We need the upper half of a blower's scroll, 50,000 a year, in V-0 plastic and without side actions. Sizes in mm from the wheel's axis and the blower's underside.

The base ends at height 13. At its foot its outside is three quarter circles: radius 53.25 about (2.75, 2.75), 58.75 about (-2.75, 2.75) and 64.25 about (-2.75, -2.75), starting at -90°, with 1° draft. The outlet runs from x = -67 to -1, to y = -61.7. The wall is about 2 thick; its top has a step on the inside, 1.15 in from the foot's outline and 1.2 deep. Three barbs, 4 wide, stand out 0.65 at -45°, 70° and 162°, each about the centre of its own quarter circle; their catching faces look down at 3.5. The outlet's wall at x = -67 has a notch in its top for a key, 10 long and 2 deep, centred on y = -43. The motor's leads rise outside the scroll near (-63, 50). In front of them the base has an L-shaped fence, 2 thick, with its corner at (-67, 26), 10 long in x and 6 in y; the lid must carry it on up.

The wheel reaches height 28.5 and radius 47, and its blades start at radius 36. Standoffs of 5.4 pass at (-52.5, 47.5) and (51.5, 40). A steel cover lies at 32. A foam strip 61 × 8 × 1.5 must seal between it and the outlet.

The lid closes the duct and shapes the inlet. I mould it in PBT-GF30 V0 with 2 mm walls that carry on the base's outline and draft, up to 31.5 mm. That leaves 1 mm over the wheel and 0.5 mm under the cover.

The inlet has a 38.5 mm radius, a little outside the blades' inner edge, and a 1.5 mm rounded lip to lead the air in. A seat 0.5 mm deep over the outlet locates the foam. The strip then has 1 mm of height left, so it is squeezed by a third.

At the seam, a lip drops into the base's step with 0.1 mm of play and lines the walls up. Three loops reach down and snap under the barbs. Their legs are free for about 10 mm and spring out 0.4 mm, which strains them by less than 1%. The tool forms the loops' windows along the axis, so no slide is needed. Two lugs let the standoffs through.

CAD program (FreeCAD, mm):

```python
"""Scroll lid."""

import FreeCAD as App
import Part
from FreeCAD import Vector
from math import atan2, cos, degrees, hypot, radians, sin, tan

SHEET = 1
BODY_H = 35
AXIS_X, AXIS_Y = 5.5, 63
DIMPLE_H = 1
POSTS = [(-47, 110.5), (57, 103)]
POST_D = 5.4
BLOWER_Z, LID_GAP = SHEET + DIMPLE_H, 0.5
BLOWER_H = BODY_H - SHEET - LID_GAP - BLOWER_Z
SEAM = 13
WALL = 2
DRAFT = 1
ROOT_R = 0.5
SEAM_INSET = SEAM * tan(radians(DRAFT))
LAP_INSET, LAP_H, LAP_PLAY = 1.15, 1.2, 0.1  # the step in the seam
SCROLL_R, SCROLL_STEP, TONGUE_R = 53.25, 5.5, 1
SCROLL_LEFT = -SCROLL_R - 2.5 * SCROLL_STEP
OUTLET_X, OUTLET_Y, INLET_R, INLET_LIP = -1, SHEET + 0.3 - AXIS_Y, 38.5, 1.5
LUGS = [(x - AXIS_X, y - AXIS_Y) for x, y in POSTS]
LUG_D, LUG_BORE = 9.5, POST_D + 0.8
GASKET_L = 61
GASKET_W = 8
GASKET_SEAT = 0.5
GASKET_PLACE = ((SCROLL_LEFT + OUTLET_X) / 2, OUTLET_Y + WALL + GASKET_W / 2, BLOWER_H - GASKET_SEAT)
LATCH_ANGLES = (-45, 70, 162)
LATCH_W, LATCH_LEG, LATCH_T, LATCH_Z, LATCH_BAR, LATCH_PLAY = 4, 1.6, 1, 3.5, 2, 0.2
LOOP_IN, LOOP_GAP, LOOP_ROOT = 0.25, LATCH_W + 0.6, SEAM + 5
KEY_Y, KEY_L, KEY_H, KEY_PLAY = -43, 10, 2, 0.2
GUIDE_Y, GUIDE_L = 26, 6
UP = Vector(0, 0, 1)


def scroll_arcs():
    """Centre, radius and starting angle of the three quarter circles by which the scroll widens from its tongue."""
    c = SCROLL_STEP / 2
    return [(centre, SCROLL_R + k * SCROLL_STEP, 90 * (k - 1)) for k, centre in enumerate([(c, c), (-c, c), (-c, -c)])]


def scroll_outline(z, inset, front=OUTLET_Y):
    def on_arc(centre, r, angle):
        return Vector(centre[0] + r * cos(radians(angle)), centre[1] + r * sin(radians(angle)), z)

    arcs = [(centre, r - inset, start) for centre, r, start in scroll_arcs()]
    first, last = on_arc(*arcs[0]), on_arc(arcs[-1][0], arcs[-1][1], 180)
    edges = [
        Part.Arc(on_arc(centre, r, start), on_arc(centre, r, start + 45), on_arc(centre, r, start + 90)).toShape()
        for centre, r, start in arcs
    ]
    tongue_r = TONGUE_R + inset
    side = OUTLET_X - inset
    tongue = (side + tongue_r, first.y - tongue_r)
    tongue_start = Vector(side, tongue[1], z)
    tongue_end = Vector(tongue[0], first.y, z)
    edges += Part.makePolygon([last, Vector(last.x, front, z), Vector(side, front, z), tongue_start]).Edges
    edges.append(Part.Arc(tongue_start, on_arc(tongue, tongue_r, 135), tongue_end).toShape())
    edges.append(Part.LineSegment(tongue_end, first).toShape())
    return Part.Wire(edges)


def drafted_scroll(z, inset, height, front=OUTLET_Y):
    """Every side leans inward, the front too."""
    lean = height * tan(radians(DRAFT))
    bottom = scroll_outline(z, inset, front)
    top = scroll_outline(z + height, inset + lean, front + lean)
    return Part.makeLoft([bottom, top], True, True)


def drafted_box(length, width, height, base, draft=DRAFT):
    """Centred on its base, from which it narrows. A negative height goes down."""
    def outline(z, inset):
        x, y = length / 2 - inset, width / 2 - inset
        corners = [(-x, -y), (x, -y), (x, y), (-x, y), (-x, -y)]
        return Part.makePolygon([base + Vector(a, b, z) for a, b in corners])

    return Part.makeLoft([outline(0, 0), outline(height, abs(height) * tan(radians(draft)))], True, True)


def latch_places():
    """On the scroll's outer wall, with x pointing outward."""
    return [
        App.Placement(Vector(centre[0], centre[1], 0), App.Rotation(UP, angle))
        * App.Placement(Vector(r, 0, 0), App.Rotation())
        for angle in LATCH_ANGLES
        for centre, r, start in scroll_arcs()
        if start <= angle < start + 90
    ]


def columns(places, diameter, height):
    """Each is tied to the scroll by a rib. The standoffs pass through these lugs."""
    tied = []
    for x, y in places:
        r = diameter / 2
        tied.append(Part.makeCone(r, r - height * tan(radians(DRAFT)), height, Vector(x, y, SEAM)))
        rib = drafted_box(LUG_D + WALL, WALL, height, Vector(hypot(x, y) - LUG_D / 2, 0, SEAM))
        tied.append(rib.rotated(Vector(0, 0, 0), UP, degrees(atan2(y, x))))
    return tied


def fence(height):
    """In front of the leads."""
    length = GUIDE_L + 2 * WALL
    lean = height * tan(radians(DRAFT))
    block = drafted_box(length, GUIDE_L, height, Vector(SCROLL_LEFT + length / 2, GUIDE_Y + GUIDE_L / 2, SEAM))

    # the inner corner starts sharp and gets rounder with height
    corner = Vector(SCROLL_LEFT + WALL, GUIDE_Y + WALL, SEAM)
    along_x = [(0, 0, 0), (0, -lean, height), (0, GUIDE_L, height), (0, GUIDE_L, 0), (0, 0, 0)]
    along_y = [(0, 0, 0), (-lean, 0, height), (length, 0, height), (length, 0, 0), (0, 0, 0)]
    for points, direction in [(along_x, Vector(length, 0, 0)), (along_y, Vector(0, GUIDE_L, 0))]:
        profile = Part.Face(Part.makePolygon([corner + Vector(*p) for p in points]))
        block = block.cut(profile.extrude(direction))
    return block.cut(Part.makeCone(0, lean, height, corner, UP, 90).rotated(corner, UP, 180))


def lid_outside():
    height = BLOWER_H - SEAM
    body = drafted_scroll(SEAM, SEAM_INSET, height).multiFuse([fence(height)] + columns(LUGS, LUG_D, height))
    for x, y in LUGS:  # widest where the standoffs enter
        body = body.cut(Part.makeCone(LUG_BORE / 2, LUG_BORE / 2 + 0.3, height, Vector(x, y, SEAM)))
    length, width = GASKET_L + 0.6, GASKET_W + 0.6
    seat = Part.makeBox(length, width, GASKET_SEAT, Vector(*GASKET_PLACE) - Vector(length / 2, width / 2, 0))
    return body.cut(seat)


def loop_window():
    bottom = LATCH_Z - LATCH_PLAY
    half = LOOP_GAP / 2
    half_top = half + (LOOP_ROOT - bottom) * tan(radians(DRAFT))
    points = [(-half, bottom), (half, bottom), (half_top, LOOP_ROOT), (-half_top, LOOP_ROOT), (-half, bottom)]
    profile = Part.Face(Part.makePolygon([Vector(-2 * LATCH_T, y, z) for y, z in points]))
    return profile.extrude(Vector(4 * LATCH_T, 0, 0))


def latch_loop():
    """Two legs and a bar that snaps under the barb."""
    width = LOOP_GAP + 2 * LATCH_LEG
    outer = LOOP_IN + LATCH_T + 0.1
    leg_t, root_t = LATCH_T + 0.2, LATCH_T + WALL * 0.75
    legs = drafted_box(leg_t, width, LATCH_Z - LATCH_BAR - SEAM, Vector(outer - leg_t / 2, 0, SEAM), 0.6 * DRAFT)
    root = drafted_box(root_t, width, LOOP_ROOT - SEAM, Vector(outer - root_t / 2, 0, SEAM))
    return legs.fuse(root).cut(loop_window())


lip_z = SEAM - LAP_H + 2 * LAP_PLAY
lid = lid_outside()
lip = Part.Face(scroll_outline(lip_z, LAP_INSET + LAP_PLAY)).extrude(Vector(0, 0, SEAM - lip_z))
lid = lid.fuse(lip)  # the lip that lines the walls up and seals the seam
loop = latch_loop()
for place in latch_places():
    placed = loop.copy()
    placed.Placement = place
    lid = lid.fuse(placed)

room = drafted_scroll(lip_z, WALL + SEAM_INSET, BLOWER_H - WALL - lip_z, OUTLET_Y - WALL)
ceiling = max(room.Faces, key=lambda face: face.CenterOfMass.z)
room = room.makeFillet(ROOT_R, ceiling.Edges)
inlet = Part.makeCylinder(INLET_R, WALL, Vector(0, 0, BLOWER_H - WALL))
lid = lid.cut(room).cut(inlet).removeSplitter()
inlet_edge = min(lid.Edges, key=lambda edge: edge.CenterOfMass.distanceToPoint(Vector(0, 0, BLOWER_H)))
lid = lid.makeFillet(INLET_LIP, [inlet_edge])

# key at the outlet
key_w = KEY_L - 2 * KEY_PLAY
key = Part.makeBox(
    WALL + SEAM_INSET - LAP_INSET - LAP_PLAY,
    key_w,
    KEY_H - LAP_H,
    Vector(SCROLL_LEFT + LAP_INSET + LAP_PLAY, KEY_Y - key_w / 2, lip_z - (KEY_H - LAP_H)),
)

result = lid.fuse(key).removeSplitter()
Part.show(result)
```
